- Closes the top of an exhaust cooler: gas rises in an inner tube, water fills the shell round it. Datum: the shell's axis and top edge.
- Shell: 32 x 1.5 mm tube in 316L. It slides on last, over this piece.
- Gas tube: 10 mm outside, 7 mm bore, parallel to the axis and 7 mm off it. It ends 7 mm below the datum.
- Two hose nipples screw in from above, one for gas, in line with its tube, and one for water. Thread M6 x 0.75, 6.5 mm long; hexagon 10 mm across flats; O-ring 6 x 1.
- The cooler leans 25°, gas tube on the low side.
- Both sides up to 0.5 bar; steam at 121 °C.
- 300 a year.

Gas and water must stay apart here, so one solid disc takes all the joints. It is 316L, like the tubes it is welded to, turned from bar and then milled off-centre.

The diameter is 28.8 mm, which lets the 29 mm shell slide over it. From below, a socket 2 mm deep takes the gas tube. From above, the nipple reaches 6.5 mm down. Together that is 8.5 mm, so at 9 mm thick the two ends stay 0.5 mm apart.

The water outlet sits across the axis from the gas tube, on the high side, where air collects. The two nipples are 13.9 mm apart, and their hexagons, 11.5 mm over corners, clear each other.

Each nipple has a seat 8.8 mm wide and 0.8 mm deep. That squeezes the 1 mm ring by 20% once the hexagon lands on the metal.

The part in build123d (millimetres):

```python
"""Upper cap."""

from build123d import *

LID_D = 160
GAS_D = 10
GAS_HOLE = GAS_D + 0.2
SHELL_D = 32
SHELL_WALL = 1.5
SHELL_OFFSET = 7
UPPER_CAP_D, UPPER_CAP_T, UPPER_CAP_SOCKET = SHELL_D - 2 * SHELL_WALL - 0.2, 9, 2  # welded to the gas tube before the shell slides over it
UPPER_CAP = [(UPPER_CAP_D, -UPPER_CAP_T), (UPPER_CAP_D, 0)]
GAS_OUT = (SHELL_OFFSET, 0)
WATER_OUT = (-6, 5)
NIPPLE_THREAD = (6, 0.75, -6.5, -1.5)
NIPPLE_SEAT = (8.8, 0.8)
UP = (Align.CENTER, Align.CENTER, Align.MIN)
CUT = Mode.SUBTRACT


def contour(points):
    """The (radius, z) corners of a turned outline, with its chamfers."""
    ends = [(points[0][0] + 1, points[0][1]), *points, (points[-1][0] + 1, points[-1][1])]
    out = []
    for before, (d, z, *edge), after in zip(ends, ends[1:], ends[2:]):
        for other in (before, after) if edge else [None]:
            if other is None:
                out.append((d / 2, z))
            elif other[1] == z:
                out.append((d / 2 + edge[0] * (-1 if other not in points or other[0] < d else 1), z))
            else:
                out.append((d / 2, z + edge[0] * (1 if other[1] > z else -1)))
    return out


def bore_contour(points):
    """The same for a bore, whose chamfers open outward."""
    return [(-r, z) for r, z in contour([(-d, *rest) for d, *rest in points])]


def section(outline, bore=None, grooves=()):
    """Half the section of a turned piece, in the XZ plane."""
    outside = contour(outline)
    inside = bore_contour(bore) if bore else [(0, outside[0][1]), (0, outside[-1][1])]
    with BuildSketch(Plane.XZ) as half:
        Polygon(*outside, *inside[::-1], align=None)
        for d, z0, z1 in grooves:
            with Locations((d / 2, z0)):
                Rectangle(LID_D, z1 - z0, align=Align.MIN, mode=CUT)
    return half.sketch


with BuildPart() as cap:
    revolve(section(UPPER_CAP), Axis.Z)
    with Locations(GAS_OUT, WATER_OUT):
        CounterBoreHole(NIPPLE_THREAD[0] / 2, NIPPLE_SEAT[0] / 2, NIPPLE_SEAT[1])
    with Locations((*GAS_OUT, -UPPER_CAP_T)):
        Cylinder(GAS_HOLE / 2, UPPER_CAP_SOCKET, align=UP, mode=CUT)

result = cap.part
```
